Children plug leads into the controller on a toy robot's back. This part guards its circuit board. Its lamps must show through.

Datum: the board's middle and top face, y to the rear.

- Tapping screws pass through 2.4 mm holes at (±10, -22) and (±10, 16) into posts below.
- Blocks on the board's margin reach in to x = ±24.34, between y = -31.5 and -16.5, and to y = 24.7 at the rear.
- Four three-pin headers for keyed plugs stand at x = -18.9, y = 1.5 to 16.5, 5 mm apart. Plug tops are at 14.5 mm.
- Three power sockets stand at x = 18.6, y = 0, 7.5 and 15.
- The radio's socket at (-16.5, -11) is 8.5 high. The radio board hangs at 11.7.
- The slide switch at (19.2, -17.5) and the key at (9, -8) reach 13 to 13.5 mm.
- A buzzer sounds at (-1, 10).
- A hand may press with 50 N.
- 10,000 a year.

Lamps behind it and hands on top of it point to translucent polycarbonate, moulded with 1.3 mm walls. The box is 48.6 × 51.6 mm. That clears the rear blocks by 1.1 mm, but straight side walls would clear the side ones by only 0.06 mm, and the 2.4 mm holes let the cover shift 0.1 mm on its 2.2 mm screws. The outside of each side wall is therefore set back 0.3 mm over its full height, from the front to y = -15.5. That leaves 0.36 mm to the blocks, and 1 mm of wall.

The roof is 11 mm high, just under the radio board. At that height only 3.5 mm of a signal plug would stand out, too little for fingers. Over the plugs on both sides the roof therefore drops to 6 mm, and 8.5 mm of a signal plug can be gripped. Each header's window has a notch for the plug's key, so a plug goes in one way round only.

Four columns, about 7 mm across, stand on the board around the screws and carry the hand's load together with the side walls. Even alone they see only 12.5 N on 20 mm² each, 0.6 N/mm². The screw heads sit deep in them, on 1.6 mm floors.

Openings serve switch, key, radio and buzzer. The front wall has two narrow slots.

CAD program (build123d, mm):

```python
"""Controller cover."""

from math import radians, tan
from build123d import *

DRAFT = 0.6
WELL_D, WELL_WALL, SCREW_FLOOR = 4.6, 1.1, 1.6
CLEAR = 2.4
COVER_W, COVER_L, COVER_H, COVER_Y, COVER_WALL = 48.6, 51.6, 11, -2.2, 1.3
SET_BACK, SET_BACK_TO = 0.3, -15.5  # the side walls' outside, from the front to this y, clears the blocks on the board's margin
BAY_X, BAY_Y, BAY_H = 14.4, {-1: -1, 1: -5}, 6  # a lower bay on each side, where fingers reach the plugs
DECK_SCREWS = [(x, y) for x in (-10, 10) for y in (-22, 16)]
PIN_PITCH = 2.54
PORT_X, PORT_Y = -18.9, (1.5, 6.5, 11.5, 16.5)  # spare, servo, left light, right light
PLUG_KEY = (1.4, 0.6)
POWER_X, MOTOR_PORT_Y, BATTERY_PORT_Y = 18.6, (0, 7.5), 15
XH = {"pitch": 2.5, "body": (7.4, 5.75, 7), "off": 0.5, "wall": 0.8, "pin": 0.64, "hole": 1.0, "plug": 7.8}  # JST XH, for the battery alone
PH = {"pitch": 2, "body": (5.9, 4.5, 6), "off": 0.55, "wall": 0.55, "pin": 0.5, "hole": 0.75, "plug": 6.8}  # JST PH, for the motors: too small for the battery's plug
POWER_PORTS = [(PH, y) for y in MOTOR_PORT_Y] + [(XH, BATTERY_PORT_Y)]
COVER_SLOTS, COVER_SLOT_Z = ((13, 15.1), (16.2, 19.8)), 4  # two slots in the cover's front
RADIO_AT = (-16.5, -11)
RADIO_PINS = 6
SWITCH_AT = (19.2, -17.5)
SWITCH_KNOB = (3.8, 7)
SWITCH_THROW = 2.2
KEY_AT = (9, -8)
KEY_STEM = (3.5, 13)
SOUND_AT, SOUND_D = (-1, 10), 4  # the buzzer's hole
UP = (Align.CENTER, Align.CENTER, Align.MIN)


def level(z):
    return Plane.XY.offset(z)


def slab(length, width, radius, z, at=(0, 0)):
    """A rounded rectangle at height z."""
    with BuildSketch(level(z), mode=Mode.PRIVATE) as outline:
        with Locations(at):
            RectangleRounded(length, width, radius)
    return outline.sketch.moved(Location())


def cone(d, z0, z1, places=((0, 0),), draft=DRAFT, mode=Mode.ADD):
    """Drafted round bosses or holes, d across at z0 and narrower toward z1."""
    r, high = d / 2, abs(z1 - z0)
    ends = (r, r - high * tan(radians(draft)))
    with Locations(*[(x, y, min(z0, z1)) for x, y in places]):
        if draft:
            Cone(*(ends if z1 > z0 else ends[::-1]), high, align=UP, mode=mode)
        else:
            Cylinder(r, high, align=UP, mode=mode)


def cover_body(inset, below):
    """The cover's outside, or the room in it: a box with two lower bays for the plugs."""
    high = COVER_H - inset + below
    whole = Solid.extrude_taper(slab(COVER_W - 2 * inset, COVER_L - 2 * inset, 2 - inset, -below, (0, COVER_Y)).face(), (0, 0, high), 1)
    bays = [slab(40, 60, 1 + inset, BAY_H - inset, (side * (BAY_X - inset + 20), y - inset + 30)) for side, y in BAY_Y.items()]
    return whole - [Solid.extrude_taper(bay.face(), (0, 0, COVER_H), -1) for bay in bays]


COVER_WINDOWS = [
    *[(PORT_X, y, 3 * PIN_PITCH + 0.5, PIN_PITCH + 0.4) for y in PORT_Y],
    *[(PORT_X, y - PIN_PITCH / 2, PLUG_KEY[0] + 0.4, 2 * PLUG_KEY[1] + 0.4) for y in PORT_Y],
    *[(POWER_X, y - series["off"], series["body"][0] + 0.5, series["body"][1] + 0.4) for series, y in POWER_PORTS],
    (*RADIO_AT, PIN_PITCH + 0.6, RADIO_PINS * PIN_PITCH + 0.6),
    (*SWITCH_AT, SWITCH_KNOB[0] + 1, SWITCH_KNOB[0] + SWITCH_THROW + 1.5),
]
COVER_HOLES = [(*KEY_AT, KEY_STEM[0] + 1), (*SOUND_AT, SOUND_D)]


def cover_slots():
    with BuildPart(mode=Mode.PRIVATE) as slots:
        for left, right in COVER_SLOTS:
            extrude(slab(right - left, 2 * COVER_WALL + 0.8, 0.2, COVER_SLOT_Z, ((left + right) / 2, COVER_Y - COVER_L / 2)), COVER_H, taper=-0.5)
    return slots.part


with BuildPart() as part:
    add(cover_body(0, 0))
    fillet(part.faces().sort_by(Axis.Z)[-1].edges(), 0.6)
    for side in (-1, 1):  # the set-back has the walls' own draft
        extrude(slab(4, 20, 0.5, 0, (side * (COVER_W / 2 - SET_BACK + 2), SET_BACK_TO - 10)), COVER_H, taper=-1, mode=Mode.SUBTRACT)
    add(cover_body(COVER_WALL, 1), mode=Mode.SUBTRACT)
    cone(WELL_D + 2 * WELL_WALL + 0.3, COVER_H - 0.5, 0, DECK_SCREWS, 1)
    cone(WELL_D + 0.3, COVER_H, SCREW_FLOOR, DECK_SCREWS, 1, Mode.SUBTRACT)
    cone(CLEAR, 0, COVER_H, DECK_SCREWS, 0, Mode.SUBTRACT)
    for x, y, length, width in COVER_WINDOWS:
        extrude(slab(length, width, 0.3, BAY_H - COVER_WALL - 0.1, (x, y)), COVER_H, mode=Mode.SUBTRACT)
    for x, y, d in COVER_HOLES:
        cone(d, BAY_H, COVER_H, [(x, y)], 0, Mode.SUBTRACT)
    add(cover_slots(), mode=Mode.SUBTRACT)

result = part.part
```
